The thin plastic fuselage of a 12 kg survey drone needs a cross frame behind its camera bay, to hold the shell's shape and support the equipment floor. Taking the floor's underside as the datum, the shell's inside is about 173 mm wide here and its lowest point lies 25 mm below; the floor is 118 mm wide, and a strip 16 mm wide and 0.5 mm thick covers the shell's seam along the middle of the belly. Boards, camera and wiring go in from above through a hatch and must pass the frame, which may carry 40 N from the floor and stays dry between -10 and 40 °C. One goes into each of 300 aircraft a year.

This frame must stiffen a round shell and still let equipment pass, so I make it a U, open at the top. It is laser-cut from 3 mm birch plywood, which is light, bonds well and needs no tool.

The outer edge follows the shell with a 0.1 mm bond line. A notch 17 mm wide clears the seam strip. The side arms are about 12 mm wide and end 123 mm above the floor's underside, which leaves the space under the hatch open.

Below the floor the frame is solid. This sill is nearly 25 mm deep, and its straight top edge meets nearly the full 118 mm of the floor. Forty newtons over 118 x 3 mm is about 0.1 MPa, so the depth serves to hold the belly's shape rather than to carry the load.

The model, in CadQuery:

```python
"""Middle bulkhead. The finished frame lies flat: x runs across from the middle, y up with the floor's underside at 157, z through the plywood."""

import math
import cadquery as cq

AXIS_Z = 235  # height of the pod's widest line
SHELL = 1.0  # wall of the pod, which is the fuselage
GLUE = 0.1  # bond line
DRAFT = 2  # toward the parting of the shells
PLY = 3
POD_ROWS = [(370, 7, 228, 242, 2, 2), (365, 17, 219, 249, 2, 2), (350, 33, 203, 260, 2.1, 2.1), (320, 51, 184, 272, 2.2, 2.3),
            (280, 65, 167, 283, 2.3, 2.6), (220, 79, 150, 293, 2.5, 3), (150, 88, 138, 301, 2.9, 3.4), (75, 92, 132, 306, 3.5, 3.6),
            (0, 93, 130, 308, 4.3, 3.6), (-100, 93, 130, 309, 5, 3.6), (-220, 91, 130, 307, 5, 3.6), (-300, 86, 132, 303, 4.6, 3.6),
            (-380, 75, 145, 297, 4.4, 3.2), (-450, 62, 165, 290, 3.8, 2.6), (-515, 47, 186, 280, 2.6, 2.2), (-560, 35, 200, 270, 2, 2)]
FLOOR_Z = 157
BULKHEADS = {"nose": (214, 196, 262), "spar": (-52, FLOOR_Z, None), "middle": (-281, FLOOR_Z, 280), "stern": (-480, 200, None)}  # y, sill, height of an open top
FRAME_WIDTH = 13
POD_STRIP = (16, 0.5)  # laps the seam from inside
FAR = 400  # past any piece's edge


def tan(degrees):
    return math.tan(math.radians(degrees))


def between(rows, at):
    """The row at a station, on curves that pass through the given rows and never overshoot them."""
    rows = sorted(rows)
    k = min(max(sum(r[0] <= at for r in rows) - 1, 0), len(rows) - 2)

    def rate(i):
        return [(v - u) / (rows[i + 1][0] - rows[i][0]) for u, v in zip(rows[i], rows[i + 1])]

    def slope(i):
        if i in (0, len(rows) - 1):
            return rate(min(i, len(rows) - 2))
        g, h = rows[i][0] - rows[i - 1][0], rows[i + 1][0] - rows[i][0]
        return [3 * (g + h) / ((2 * h + g) / p + (h + 2 * g) / q) if p * q > 0 else 0 for p, q in zip(rate(i - 1), rate(i))]

    step = rows[k + 1][0] - rows[k][0]
    t = (at - rows[k][0]) / step
    return [(1 + 2 * t) * (1 - t) ** 2 * a + t * (1 - t) ** 2 * step * p + t * t * (3 - 2 * t) * b + t * t * (t - 1) * step * q
            for a, b, p, q in zip(rows[k], rows[k + 1], slope(k), slope(k + 1))]


POD_HULL = (POD_ROWS, AXIS_Z, 0, DRAFT, 0)  # rows, mid, side draft, top draft, start


def hull_point(hull, y, turn):
    rows, mid, side_draft, top_draft, _ = hull
    _, wide, belly, back, above, below = between(rows, y)
    c, s = math.cos(turn), math.sin(turn)
    high, n = (back - mid, above) if s > 0 else (mid - belly, below)
    reach = (abs(c) ** n + abs(s) ** n) ** (-1 / n)
    u, v = reach * c, reach * s
    return cq.Vector(u * (wide - tan(side_draft) * high * abs(v)), y, mid + v * (high - tan(top_draft) * wide * abs(u)))


def hull_points(hull, y, inset=0, count=32):
    """Round the hull at y, inset square to its surface."""
    start = hull[-1]
    points = []
    for k in range(count):
        turn = math.pi * (1 + (2 * k + start) / count)
        along = hull_point(hull, y + 0.2, turn) - hull_point(hull, y - 0.2, turn)
        normal = along.cross(hull_point(hull, y, turn + 0.01) - hull_point(hull, y, turn - 0.01)).normalized()
        points.append(hull_point(hull, y, turn) - cq.Vector(normal.x, 0, normal.z) * (inset / (1 - normal.y ** 2)))
    return points


def hull_ring(hull, y, inset=0):
    """The hull's outline at y, laid flat in x and height."""
    points = [cq.Vector(p.x, p.z, 0) for p in hull_points(hull, y, inset)]
    edge = cq.Edge.makeSpline(points, periodic=True, parameters=list(range(len(points) + 1)))
    return cq.Wire.assembleEdges([edge])


def hull_section(hull, y, thick, inset):
    """What fits the hull from y to y + thick, as a flat face in x and height."""
    faces = [cq.Face.makeFromWires(hull_ring(hull, at, inset)) for at in (y, y + thick)]
    return min(faces, key=lambda face: face.Area())


def band(width, low, high):
    """A flat rectangle about the middle, between two heights."""
    x = width / 2
    return cq.Face.makeFromWires(cq.Wire.makePolygon([cq.Vector(-x, low, 0), cq.Vector(x, low, 0), cq.Vector(x, high, 0), cq.Vector(-x, high, 0)], close=True))


def frame_outline(y):
    """What fits the pod at y, notched for the seam strips."""
    notches = band(POD_STRIP[0] + 1, -FAR, FAR).cut(hull_section(POD_HULL, y, PLY, SHELL + POD_STRIP[1] + 2 * GLUE))
    return hull_section(POD_HULL, y, PLY, SHELL + GLUE).cut(notches)


name = "middle"

y, sill, top = BULKHEADS[name]
window = hull_section(POD_HULL, y, PLY, FRAME_WIDTH).cut(band(2 * FAR, -FAR, sill))
frame = frame_outline(y).cut(window).cut(band(2 * FAR, top, 2 * FAR)).clean()

result = cq.Workplane("XY", obj=frame.Faces()[0]).extrude(PLY)
```
